Design the rear bearing shield of a 24 N m servo motor. It closes the housing, holds the rear bearing and carries the brake.

Distances run rearward from the housing's rear end face.
- Housing: bore 136, outline a 148 square with notched corners (sides 102 wide). The winding's cap ends 4 inside the bore.
- Bearing 6205 (25 × 52 × 15), from −4 to 11. It must slide, pushed forward by a wave washer 51.6 × 43.5, 2.4 high when fitted, 100 N.
- Brake: face at 16, outside 100, centring bore 48, three M5 screws on a 88 circle, 30 N m.
- Rear cover: bore 124, face at 14.
- Four M5 tie screws pass at (±66, ±42).
- Three 3.4 mm winding leads pass beside the brake, inside the cover.
- Bearing, brake and housing must be concentric.
- 600 a year.

Concentricity decides the shape: every neighbour gets a round pilot on one solid plate, milled from 6061-T6 on two faces.

On the inner face, a 136 spigot 4 mm long enters the housing, and the bearing seat is bored in the same set-up. The seat is 52 H7, so the ring can slide, and 17.4 deep: 15 for the bearing and 2.4 for the washer. A 42 hole leaves a lip under the washer's whole width.

On the brake face, a 48 pilot 1.2 high centres the brake, and a 124 pilot 2 high the cover. The plate is 20 thick at the brake screws, so their M5 threads go right through. 30 N m on a 44 mm radius puts 30 / 0.044 / 3 = 230 N on each. At the rim 14 mm remain between housing and cover.

The leads pass through an 8 mm hole at radius 55.5, midway between the brake's edge at 50 and the cover's bore at 62, less half a millimetre.

The part in CadQuery (millimetres):

```python
"""Large motor rear shield. z = 0 is the motor's mounting face: the housing's rear end face lies at z = -172, and rearward is -z."""

import cadquery as cq

CLEARANCE = {3: 3.4, 4: 4.5, 5: 5.5, 6: 6.6, 8: 9, 10: 11, 12: 13.5, 16: 18.5}


def piloted(d):
    """A spigot in a pilot of d: g6 where the pilot is bored, f7 above 100, where it is milled round."""
    return d - (0.04 if d <= 100 else 0.1)


square, flat = 148, 102
front_shield, housing, rear_shield = 20, 152, 14
high = 4  # height of the housing pilot
stator_d = 136
cavity_d = 124
tie, tie_m = (66, 42), 5
rear_od, rear_width = 52, 15  # bearing 6205
wave_height = 2.4  # fitted height of the rear bearing's wave washer
brake_d, brake_pcd, brake_m = 100, 88, 5
BRAKE_PILOT = 1.2

housing_end = -(front_shield + housing)
shield_end = housing_end - rear_shield
brake_face = shield_end - high / 2

# Where the winding's lead passes the rear shield, and the size of that hole.
lead_r = (brake_d + cavity_d) / 4 - 0.5
lead_d = round((cavity_d - brake_d) / 2 * 0.7)

# Centres the brake on the rear shield, and the resolver on the brake.
brake_bore = 0.48 * brake_d


def spigot(d, z, height, lead=0.6):
    """A round pilot that stands on z, with a lead-in; a negative height looks rearward."""
    return (
        cq.Workplane("XY", origin=(0, 0, z))
        .circle(piloted(d) / 2)
        .extrude(height)
        .faces(">Z" if height > 0 else "<Z")
        .edges()
        .chamfer(lead)
    )


# A cross with a notch for each mounting screw
shield = (
    cq.Workplane("XY", origin=(0, 0, shield_end))
    .rect(square, flat)
    .extrude(rear_shield)
    .union(cq.Workplane("XY", origin=(0, 0, shield_end)).rect(flat, square).extrude(rear_shield))
)
shield = (
    shield.edges("|Z")
    .filter(lambda e: max(abs(e.Center().x), abs(e.Center().y)) < flat / 2 + 1)
    .fillet(8.5)
)
shield = (
    shield.edges("|Z")
    .filter(lambda e: e.geomType() == "LINE"
            and abs(max(abs(e.Center().x), abs(e.Center().y)) - square / 2) < 0.01
            and abs(min(abs(e.Center().x), abs(e.Center().y)) - flat / 2) < 0.01)
    .fillet(2)
)

# housing pilot, cover pilot, brake pilot
shield = (
    shield.union(spigot(stator_d, housing_end, high))
    .union(spigot(cavity_d, shield_end, -high / 2))
    .union(spigot(brake_bore, brake_face, -BRAKE_PILOT, lead=0.3))
)

# bearing H7, floating
shield = (
    shield.faces(">Z").workplane()
    .hole(rear_od, rear_width + wave_height)
    .faces(">Z").edges(cq.selectors.RadiusNthSelector(0))
    .chamfer(0.8)
)

result = (
    shield
    # shaft way
    .faces(">Z").workplane()
    .hole(rear_od - 10)
    # tie screws
    .faces(">Z").workplane()
    .rect(2 * tie[0], 2 * tie[1], forConstruction=True)
    .vertices()
    .hole(CLEARANCE[tie_m])
    # winding lead
    .faces(">Z").workplane()
    .pushPoints([(0, lead_r)])
    .hole(lead_d)
    # brake screws
    .faces(">Z").workplane()
    .polarArray(brake_pcd / 2, 60, 360, 3)
    .hole(brake_m)
)
```
